Two fitters lift a 20 kg RF box onto its chamber; this end wall carries two of the handles. Positions are y (back) and z (up) in mm from the case's lower front corner.
- Handles at y 91 and 394, z 125: bodies 96 x 52 mm, centred 1.5 mm higher, sink 15 mm into the case. Each has four M4 screws on 103 x 60 mm and a rim 114 x 71 mm. Each may pull outward with 200 N.
- Base, top at z 6: M4 cap screws driven from above, 13 mm inside the outer face, y 29/155/230/330/456.
- Cover, underside at z 176: M3 screws 8 mm inside the outer face, y 39.5/141/242.5/344/445.5.
- Front and rear panels, outer faces at y 0 and 485: their 20 mm flanges turn inward along this wall, the base and the cover. M3 screws at y 8/477, z 30/91/152.
- The corners must be closed against RF.
- Clean room, 5 to 40 °C. Make 300 a year.

The handles set the demand here: 200 N outward on each, or on average 50 N at each of its four screws. A 2.5 mm sheet of 5052 aluminium, laser cut and folded, takes pressed-in nuts for them. It has a conductive coat for the RF joints.

Each handle window is 97 x 53 mm, 0.5 mm larger than the body all round, and the 114 x 71 mm rim covers it.

Top and bottom flanges, 20 mm deep, take the cover and base screws. They stop 21 mm short of each end, which clears the end panels' 20 mm flanges by 1 mm. Beyond them the sheet runs on flat as full-height ears that lap the panel edges and close the corners. A 2.5 mm relief slot separates each ear from the bend, so the fold does not tear it.

The screws through the ears are countersunk flush. Holes of 8 mm in the top flange let the 7 mm heads of the foot screws through.

CAD program (CadQuery, mm):

```python
"""Left wall. The origin is the middle of its outer face; x points to the back of the case, y up and z into the case."""

import math
import cadquery as cq

D, H = 485, 178
BASE_T, COVER_T, WALL = 6, 2, 2.5
TOP = H - COVER_T
WALL_H, MID = TOP - BASE_T, (TOP + BASE_T) / 2
BEND, FLANGE = 2 * WALL, 20  # outside radius and depth of the walls' flanges
EDGE, INSET = 8, 13  # screw lines, from a wall's outer face
ROWS = [101.5 * k for k in range(-2, 3)]  # from the wall's middle
CLEAR = {2.5: 2.9, 3: 3.4, 4: 4.5, 5: 5.5, 6: 6.6}
CLINCH = {3: 4.2, 4: 5.4}  # holes for clinch nuts and standoffs
ACCESS_D = 8  # passes screw and driver through a top flange to the foot below
PAN_L, PAN_W, PAN_R, PAN_SHIFT = 96, 52, 5.5, 1.5

SIDE_HANDLES = [(y - D / 2, 125 - MID) for y in (91, D - 91)]
FOOT_ROWS = [y - D / 2 for y in (29, 155, 230, 330, 456)]  # clear of the cover's nuts and the handles
HANDLE_HOLES = [(x, y) for x in (-103 / 2, 103 / 2) for y in (-30, 30)]

UP = (True, True, False)
root = D / 2 - FLANGE - 1

# The wall between its top and bottom flanges
wall = (
    cq.Workplane("XY")
    .box(2 * root, WALL_H, FLANGE, centered=UP)
    .edges("|X and <Z")
    .fillet(BEND)
    .faces(">Z or |X")
    .shell(-WALL)
)

# Ears beside the flanges close the corners
ears = (
    cq.Workplane("XY")
    .rarray(D / 2 + root, 1, 2, 1)
    .rect(D / 2 - root, WALL_H)
    .extrude(WALL)
)
reliefs = (
    cq.Workplane("XY")
    .rarray(2 * root + WALL, WALL_H, 2, 2)
    .slot2D(2 * (BEND + WALL), WALL, 90)
    .extrude(WALL)
)
wall = wall.union(ears).cut(reliefs)

# Top flange: clinch nuts for the cover, access to the foot screws
wall = (
    wall.copyWorkplane(cq.Workplane("ZX", origin=(0, WALL_H / 2, 0)))
    .pushPoints([(EDGE, x) for x in ROWS])
    .hole(CLINCH[3], BEND)
)
wall = (
    wall.copyWorkplane(cq.Workplane("ZX", origin=(0, WALL_H / 2, 0)))
    .pushPoints([(INSET, x) for x in FOOT_ROWS])
    .hole(ACCESS_D, BEND)
)

# Bottom flange: foot screws
wall = (
    wall.copyWorkplane(cq.Workplane("ZX", origin=(0, WALL - WALL_H / 2, 0)))
    .pushPoints([(INSET, x) for x in FOOT_ROWS])
    .hole(CLEAR[4], BEND)
)

# For ISO 10642 heads
head = math.ceil(22.4 * 3) / 20
wall = (
    wall.copyWorkplane(cq.Workplane("YX"))
    .rarray(61, D - 2 * EDGE, 3, 2)
    .cskHole(CLEAR[3], 2 * head, 90)
)
wall = (
    wall.copyWorkplane(cq.Workplane("XY", origin=(0, 0, WALL)))
    .pushPoints([(D / 2 - EDGE, 131 - MID)])
    .hole(2.5, BEND)
)

# Handle windows
windows = (
    cq.Workplane("XY")
    .pushPoints([(x, y + PAN_SHIFT) for x, y in SIDE_HANDLES])
    .box(PAN_L + 1, PAN_W + 1, WALL, centered=UP)
    .edges("|Z")
    .fillet(PAN_R + 0.5)
)
wall = wall.cut(windows)
wall = (
    wall.copyWorkplane(cq.Workplane("XY", origin=(0, 0, WALL)))
    .pushPoints([(x + dx, y + dy) for x, y in SIDE_HANDLES for dx, dy in HANDLE_HOLES])
    .hole(CLINCH[4], BEND)
)

result = wall
```
